- Job: close the rear of a small air cylinder and stop its piston softly.
- Seat in the body, depths from the rear face: 18 mm bore to 4.3, a short cone, then 17 mm to 14.
- A retaining ring 18 x 1 lies at a depth of 2 to 3.
- The piston's rear face stops at 15.5, against a rubber buffer 8 x 13 x 3.
- A 2.5 mm air drilling enters the side of the 17 mm bore, centred at 10.5, and must feed the chamber.
- Load: 8 bar, and about 500 N from the buffer at the end of a fast stroke.
- The cover must come out for service, with no access from inside.
- 1,000 a year.

The ring's inner face and the buffer fix the length. From 3 mm deep, an 11 mm cover ends at 14, and a buffer set 1.5 into it stands out to 15.5.

Air enters beside the cover, so only the first 6 mm fill the bore. Beyond that the nose is 15 mm across, which leaves a 1 mm gap all round for the air to pass forward. The O-ring groove lies behind the drilling, toward the rear face, 1.2 deep for 1.5 cord.

Pressure pushes the cover outward with 0.8 x π/4 x 17² = 182 N, and the buffer with about 500 N at the end of a fast stroke; the ring takes both. The 18 mm head and its cone keep it from sliding in. A blind M3 thread in the outer face takes a puller screw, and 3 mm of metal remains between it and the buffer seat.

All of it is round, so it is turned from aluminium bar and anodised.

CAD program (build123d, mm):

```python
"""Rear cover. Its outer face lies on z = 0, 3 mm deep in the body, and z runs into the cylinder."""

from math import radians, tan
from typing import NamedTuple
from build123d import *

class Bore(NamedTuple):
    """A plain hole with a 90 degree chamfer, mouth across."""
    d: float
    depth: float
    mouth: float = 0


class Thread(NamedTuple):
    """A tapped hole; the tap drill goes on to the drilled depth."""
    d: float
    pitch: float
    depth: float
    drilled: float
    mouth: float


RIGHT = (1, 0, 0)
REAR = (0, 1, 0)
UP = (0, 0, 1)
DOWN = (0, 0, -1)
HANGING = (Align.CENTER, Align.CENTER, Align.MAX)
COVER_PLAY = 0.07  # the anodising of cover and body takes 0.025 of it
EDGE = 0.3
LENGTH = 70
END = LENGTH / 2
STROKE = 10  # of the piston, from buffer to buffer
BORE_D = 16
COVER_LENGTH = 28
BUFFER_THICK = 3
BUFFER_SEAT = Bore(13.5, 1.5)
GLAND_WIDTH, GLAND_DEPTH = 2, 1.2  # for O-rings of 1.5 cord
PISTON_LENGTH = 15
PISTON_GAP = BUFFER_THICK - BUFFER_SEAT.depth
PISTON_Y = -END + COVER_LENGTH + PISTON_GAP + STROKE
REAR_SEAT, REAR_MOUTH, LEAD_ANGLE = Bore(17, 14), Bore(18, 4.3, 18.6), 30
LEAD_STEP = (REAR_SEAT.d - BORE_D) / 2
LEAD_LENGTH = LEAD_STEP / tan(radians(LEAD_ANGLE))
REAR_SUNK, REAR_HEAD, REAR_GROOVE_AT, REAR_RIM = 3, 1.2, 2.9, 6
NOSE_D = 15  # the air to the chamber passes round the rear cover's nose
REAR_LENGTH = END - REAR_SUNK - PISTON_Y - PISTON_LENGTH - PISTON_GAP
PULLER = Thread(3, 0.5, 5, 6.5, 3.4)  # draws the rear cover out


def facing(way, point):
    """The frame at a point whose z axis looks the given way."""
    return Location(Plane(origin=point, x_dir=REAR if way[0] else RIGHT, z_dir=way))


def drill(bore, way, *points):
    """Plain holes in a face that looks the given way."""
    with Locations(*(facing(way, point) for point in points)):
        if bore.mouth:
            CounterSinkHole(bore.d / 2, bore.mouth / 2, bore.depth, 90)
        else:
            Cylinder(bore.d / 2, bore.depth, align=HANGING, mode=Mode.SUBTRACT)


def tap(thread, way, *points):
    """Tapped holes, at the major diameter."""
    drill(Bore(thread.d - thread.pitch, thread.drilled), way, *points)
    drill(Bore(thread.d, thread.depth, thread.mouth), way, *points)


def half_section(*corners):
    """A section to revolve about z, from its (radius, z) corners."""
    with BuildSketch(Plane.XZ) as section:
        Polygon(*corners, align=None)
    return section.sketch


def groove(root_d, start, width):
    """Cuts a square groove round a turned piece."""
    revolve(half_section((root_d / 2, start), (BORE_D, start), (BORE_D, start + width), (root_d / 2, start + width)),
            Axis.Z, mode=Mode.SUBTRACT)


def rim(piece, end):
    """The outer edge of a piece's lowest (0) or highest (-1) face."""
    return piece.faces().sort_by(Axis.Z)[end].outer_wire().edges()


with BuildPart() as cover:
    head, r = (REAR_MOUTH.d - COVER_PLAY) / 2, (REAR_SEAT.d - COVER_PLAY) / 2
    revolve(half_section((0, 0), (head, 0), (head, REAR_HEAD), (r, REAR_HEAD + LEAD_LENGTH), (r, REAR_RIM - EDGE), (r - EDGE, REAR_RIM),
                         (NOSE_D / 2, REAR_RIM), (NOSE_D / 2, REAR_LENGTH), (0, REAR_LENGTH)), Axis.Z)
    chamfer(rim(cover, 0) + rim(cover, -1), EDGE)
    groove(REAR_SEAT.d - 2 * GLAND_DEPTH, REAR_GROOVE_AT, GLAND_WIDTH)
    drill(BUFFER_SEAT, UP, (0, 0, REAR_LENGTH))
    tap(PULLER, DOWN, (0, 0, 0))

result = cover.part
```
